A hollow corner piece is to join a robot's elbow drive to its forearm, whose axes meet at right angles, and lead the cables round the bend. From the point where the axes meet, the drive's flange (117 mm across, spigot 87.9 × 3 mm) lies 48.7 mm up, with eight M5 screws on a 100 mm circle at 30, 60, 120 and 150 degrees to both sides of a 4 mm pin, which stands 10 mm out at 50 mm radius on the forearm's side; these screws still project 2.5 mm while the spigot is being seated. The forearm's flange (83.6 mm across, 86 mm with its rubber band, spigot 59.9 × 3 mm) lies 66 mm out, with eight M5 screws evenly on a 72 mm circle, the first 22.5 degrees from a 4 mm pin that stands 4 mm out at 36 mm radius on the drive's side. Tightened, the drive's screws reach 11 mm into the piece, the forearm's 10 mm. Peaks reach 203 N m, and we build 1,000 a year.

The piece is a bent pipe with two machined faces, and its bent inside can't be reached with a cutter. So it is cast in A356 in a metal die with a sand core, and both couplings are then milled.

The body changes smoothly from 117 to 86 mm across, with a fuller outer side. Its wall is 4.6 mm, thinning to about 4.3 mm round the outside of the bend. At the slimmer end, 203 N m bends an 86 mm pipe of 4.6 mm wall with about 9 MPa, so strength is ample.

The faces are thickened to 12 and 11.5 mm to give the M5 threads their length. On the forearm side the most loaded screw sees 4 × 203 / (8 × 0.072) = 1.4 kN.

On the drive side each thread begins under a 5.5 mm counterbore, 2.8 mm deep. It swallows the 2.5 mm of projecting screw, so the spigot seats before any thread is started.

Bores of 88 and 60 mm centre the spigots, and the cables pass through them.

CAD program (FreeCAD, mm):

```python
"""Elbow."""

import math
import FreeCAD as App
import Part
from FreeCAD import Vector

ELBOW_OFFSET = 129.7
PITCH = {2: 0.4, 3: 0.5, 4: 0.7, 5: 0.8, 6: 1, 8: 1.25, 10: 1.5}
CLEAR = {2: 2.4, 3: 3.4, 4: 4.5, 5: 5.5, 6: 6.6, 8: 9, 10: 11}
LEAD = 0.5  # lead-in chamfer
RUN_OUT = 3  # pitches drilled past a thread
DRILL_POINT = 140
SPIGOT = 3
KEY_OUT = 4  # an arm's key pin stands so far out of its flange, and as far in


class Coupling:
    """Two faces that a spigot centres, a key pin clocks and hexagon screws draw together."""

    def __init__(m, branch_r, coupling, coupling_thread, key, key_out, pilot_r):
        m.branch_r = branch_r
        m.coupling = coupling  # count, thread, length, bolt circle radius
        m.coupling_thread = coupling_thread
        m.key = key
        m.key_out = key_out  # a joint's key enters before its screws do
        m.pilot_r = pilot_r


MEDIUM = Coupling(branch_r=58.5, coupling=(8, 5, 20, 50), coupling_thread=14, key=4, key_out=10, pilot_r=44)
MEDIUM_FACE = -81  # z of the output face
MEDIUM_GEAR_SCREWS = 12
SMALL_BRANCH_R = 43
ELBOW_COUPLING = Coupling(branch_r=SMALL_BRANCH_R, coupling=(8, 5, 20, 36), coupling_thread=13.5, key=4, key_out=KEY_OUT, pilot_r=30)
COUPLING_STEPS = {MEDIUM: (1, 2, 4, 5)}
THREAD_ENTRY = 2.8  # counterbores in the elbow take the 2.5 that the drive's lifted screws still stand out
ELBOW_Z, ELBOW_X = ELBOW_OFFSET + MEDIUM_FACE, 66
ELBOW_FULLNESS = 2.5
ELBOW_WALL, ELBOW_FLANGES = 4.6, (12, 11.5)


def revolved(corners):
    """Round piece about the z axis from the (r, z) corners of its half section."""
    points = [Vector(r, 0, z) for r, z in corners]
    face = Part.Face(Part.makePolygon(points + points[:1]))
    return face.revolve(Vector(0, 0, 0), Vector(0, 0, 1), 360)


def point_of(d):
    return d / 2 / math.tan(math.radians(DRILL_POINT / 2))


def stepped_hole(d, depth, pilot, pilot_depth):
    """A hole downward from z = 0 whose drilled pilot goes on deeper."""
    return revolved([(0, 0), (d / 2, 0), (d / 2, -depth), (pilot / 2, -depth), (pilot / 2, -pilot_depth), (0, -pilot_depth - point_of(pilot))])


def tapped(d, depth):
    return stepped_hole(d, depth, d - PITCH[d], depth + RUN_OUT * PITCH[d])


def facing_x(x):
    """A face toward +x: its own x axis points to the key."""
    return App.Placement(Vector(x, 0, 0), App.Rotation(Vector(1, 0, 1), 180))


def coupling_angles(m):
    if m in COUPLING_STEPS:
        return [side * step * 360 / MEDIUM_GEAR_SCREWS for side in (1, -1) for step in COUPLING_STEPS[m]]
    return [(k + 0.5) * 360 / m.coupling[0] for k in range(m.coupling[0])]


def coupling_points(m):
    radius = m.coupling[3]
    return [Vector(radius * math.cos(math.radians(angle)), radius * math.sin(math.radians(angle)), 0) for angle in coupling_angles(m)]


def coupling_socket(m):
    """What is cut out of the tapped side of a coupling: pilot bore, threads and key hole."""
    _, d, _, radius = m.coupling
    holes = [revolved([(0, 0), (m.pilot_r + LEAD, 0), (m.pilot_r, -LEAD), (m.pilot_r, -SPIGOT - LEAD), (0, -SPIGOT - LEAD)])]
    thread = tapped(d, m.coupling_thread)
    holes += [thread.translated(p) for p in coupling_points(m)]
    key_hole = stepped_hole(m.key + 0.03, m.key_out + 0.5, m.key - 0.2, m.key_out + 4)
    holes.append(key_hole.translated(Vector(radius, 0, 0)))
    return Part.makeCompound(holes)


def elbow_body(wall=0):
    """Quarter bend from the drive's flange (facing +z) to the forearm (facing +x)."""
    r0, r1, sections = MEDIUM.branch_r, SMALL_BRANCH_R, []
    for k in range(9):
        angle = k * math.pi / 16
        c, s = abs(math.cos(angle)), math.sin(angle)
        inner = Vector(ELBOW_X - (ELBOW_X - r0) * c, 0, ELBOW_Z - (ELBOW_Z - r1) * s)
        full = (c ** ELBOW_FULLNESS + s ** ELBOW_FULLNESS) ** (-1 / ELBOW_FULLNESS)
        outer = Vector(ELBOW_X - (ELBOW_X + r0) * c * full, 0, ELBOW_Z - (ELBOW_Z + r1) * s * full)
        across = outer - inner
        centre = (inner + outer) * 0.5
        major = across.Length / 2 - wall
        minor = r1 + (r0 - r1) * c * c - wall - 0.001
        across.normalize()
        ellipse = Part.Ellipse(centre + across * major, centre + Vector(0, minor, 0), centre)
        sections.append(Part.Wire([ellipse.toShape()]))
    return Part.makeLoft(sections, True, False, False, 8)


def elbow_room():
    corner = Vector(ELBOW_X - ELBOW_FLANGES[1], 0, ELBOW_Z - ELBOW_FLANGES[0])
    room = elbow_body(ELBOW_WALL).common(Part.makeBox(200, 200, 200, corner - Vector(200, 100, 200)))
    m = MEDIUM
    room = room.fuse(Part.makeCylinder(m.pilot_r - 1, m.coupling_thread + 5, Vector(0, 0, ELBOW_Z + 5), Vector(0, 0, -1)))
    m = ELBOW_COUPLING
    return room.fuse(Part.makeCylinder(m.pilot_r - 1, m.coupling_thread + 5, Vector(ELBOW_X + 5, 0, 0), Vector(-1, 0, 0)))


def make_elbow():
    elbow = elbow_body().cut(elbow_room())
    for m, face in ((MEDIUM, App.Placement(Vector(0, 0, ELBOW_Z), App.Rotation())), (ELBOW_COUPLING, facing_x(ELBOW_X))):
        elbow = elbow.cut(coupling_socket(m).transformed(face.toMatrix()))
    entries = [
        Part.makeCylinder(CLEAR[MEDIUM.coupling[1]] / 2, THREAD_ENTRY, p + Vector(0, 0, ELBOW_Z - THREAD_ENTRY))
        for p in coupling_points(MEDIUM)
    ]
    return elbow.cut(Part.makeCompound(entries))


result = make_elbow()
Part.show(result)
```
